Under the battery lid of a small boat, rain and spray must be kept out of the hatch. The lid is snapped on by hand and comes off for every charge.

All sizes are from the lid's centre, in mm. The seal stands on a flat coaming, 81 x 193 outside. The hatch in it is 72 x 170, centred 4 aft, and a 6.5 hole, 86.5 forward of centre, must also lie inside the seal. The lid presses with a bead 1.5 wide, which runs round a 76 x 186 rectangle with 6 mm corners and comes down to 2.55 above the coaming. The lid's ends may rise by 0.45 as it ages.

Its two catches can hold down about 60 N in all. One per boat, 6,000 a year.

Only 60 N is available over some 514 mm of bead, or 0.12 N/mm. That calls for soft closed-cell foam rather than solid rubber.

At 4 mm thick, the foam is squeezed 1.45 mm by the bead, or 36%. Where the lid's ends have risen by 0.45 mm, 1.0 mm remains, which is 25% and still shuts. A much thinner strip would lose most of its squeeze to the same rise.

The ring is 81 x 191 mm outside with a 5 mm band, so the bead runs along its middle with 1.75 mm to spare on each side. The inner edge clears the 6.5 mm hole by 0.75 mm; along the hatch's sides it overhangs the opening by about half a millimetre.

It is cut in one piece from self-adhesive sheet on a steel-rule die, so no corner has a joint. Stuck to the coaming, it stays in place under the bead each time the lid comes off. The section is a plain rectangle, which needs no mould.

The part in FreeCAD (millimetres):

```python
"""Lid seal."""

import FreeCAD as App
import Part
from FreeCAD import Vector

LID_SEAL_W = 81
LID_SEAL_L = 191
LID_SEAL_T = 4
LID_SEAL_BAND = 5
LID_SEAL_R = 8.5


def rounded_block(width, length, height, radius):
    """Block centred on the Z axis, standing on XY, with rounded upright edges."""
    block = Part.makeBox(width, length, height, Vector(-width / 2, -length / 2, 0))
    uprights = [e for e in block.Edges if e.BoundBox.ZLength > height / 2]
    return block.makeFillet(radius, uprights)


outer = rounded_block(LID_SEAL_W, LID_SEAL_L, LID_SEAL_T, LID_SEAL_R)
inner = rounded_block(
    LID_SEAL_W - 2 * LID_SEAL_BAND,
    LID_SEAL_L - 2 * LID_SEAL_BAND,
    LID_SEAL_T,
    LID_SEAL_R - LID_SEAL_BAND,
)
seal = outer.cut(inner)

result = seal
Part.show(result)
```
